The front half of a small rover's body needs a floor that carries two circuit boards and a camera facing forward. Datum: centre line, drive axis (y to the rear) and the floor's underside, in mm.

1. It lies on a flat plate that reaches forward to y = -51, and is held by M3 screws from below at x = ±18.5, ±47 and ±61, y = -18.
2. Hexagon posts M3 stand at (±64, -59) and (0, -59), and board supports M3 at (56.5, -52), (11, -41) and (-46, -60).
3. The camera is 50 wide and 38 high, with its centre at x = -15.5, 19 up, and its back at y = -73. Two 2.2 mm tapping screws enter it from behind, at x = -23.5 and -7.5, 22 up. Its lead leaves the back at x = -24.5, 31 up, through a grommet 10 wide and 7 high.
4. Someone may push the camera back with 50 N.
5. Moving tracks pass at x = ±71.5.
6. Gearboxes 25 in diameter lie across at y = 0, with their axis 13 up.

Dry indoor use; 2,000 a year.

Floor and camera mount can be one piece of 2 mm 5052-H32 with a single bend. The front edge turns up into an apron 27 mm high, which reaches 5 mm above the camera's screws and still leaves the bay open above; it ends 0.5 mm below the grommet of the camera's lead, so it can't be made higher there. A 50 N push at the camera's top edge, 38 mm up, makes 1,900 N mm; even if only the 50 mm of bent sheet behind the camera took it, that is about 57 MPa, against a yield strength of about 190 MPa, so the apron needs no ribs.

The width of 140 mm leaves 1.5 mm to the track on each side. The rear edge stops at y = -11, clear of the gearboxes.

Where a screw comes from below, the hole is 3.4 mm. The centre post and the three board supports get 3 mm holes for clinch studs with flush heads. The support at (11, -41) stands over the plate beneath, where a screw head would hold the floor off its seat. The apron's free corners are rounded to 7 mm, since hands reach over them.

The model, in CadQuery:

```python
"""Deck."""

import cadquery as cq

SIDES = (-1, 1)  # left, right
SHEET = 2
M3 = 3
M3_CLEAR = 3.4
BELLY_Z = 94
CORNER_R = 4
DECK_Z = BELLY_Z + SHEET
DECK_W, DECK_REAR, APRON_Y, APRON_H, APRON_R, APRON_BEND_R = 140, -11, -73, 27, 7, 3
ROW_X = (-47, -18.5, 18.5, 47)
FRONT_ROW_Y = -18
FRONT_ROW = [(x, FRONT_ROW_Y) for x in ROW_X]
POST_ROW_Y = -59
CORNER_POSTS = [(side * 64, POST_ROW_Y) for side in SIDES]
SIDE_POSTS = [(side * 61, FRONT_ROW_Y) for side in SIDES]
CENTRE_POST = (0, POST_ROW_Y)
CAMERA_X, CAMERA_Z = -15.5, 115
CAMERA_MOUNTS = [(-8, 3), (8, 3)]
TAPPING_CLEAR = 2.5
BOARD_STUDS = [(56.5, -52), (11, -41), (-46, -60)]


def shifted(points, by):
    return [(x + by[0], y + by[1]) for x, y in points]


DECK_STUDS = [CENTRE_POST, *BOARD_STUDS]
APRON_HOLES = shifted(CAMERA_MOUNTS, (CAMERA_X, CAMERA_Z - DECK_Z))

outside = [(DECK_REAR, 0), (APRON_Y, 0), (APRON_Y, APRON_H)]
inside = [(DECK_REAR, SHEET), (APRON_Y + SHEET, SHEET), (APRON_Y + SHEET, APRON_H)]
deck = (
    cq.Workplane("YZ", origin=(-DECK_W / 2, 0, 0))
    .polyline([*outside, *inside[::-1]])
    .close()
    .extrude(DECK_W)
    .edges(cq.selectors.NearestToPointSelector((0, *inside[1])))
    .fillet(APRON_BEND_R)
    .edges(cq.selectors.NearestToPointSelector((0, *outside[1])))
    .fillet(APRON_BEND_R + SHEET)
    .edges("|Y and >Z")
    .fillet(APRON_R)
    .edges("|Z and >Y")
    .fillet(CORNER_R)
)
deck = (
    deck.copyWorkplane(cq.Workplane("XY", origin=(0, 0, SHEET)))
    .pushPoints([*FRONT_ROW, *CORNER_POSTS, *SIDE_POSTS])
    .hole(M3_CLEAR)
    .pushPoints(DECK_STUDS)
    .hole(M3)
)
apron_holes = cq.Workplane("XZ").pushPoints(APRON_HOLES).circle(TAPPING_CLEAR / 2).extrude(-APRON_Y)

result = deck.cut(apron_holes)
```
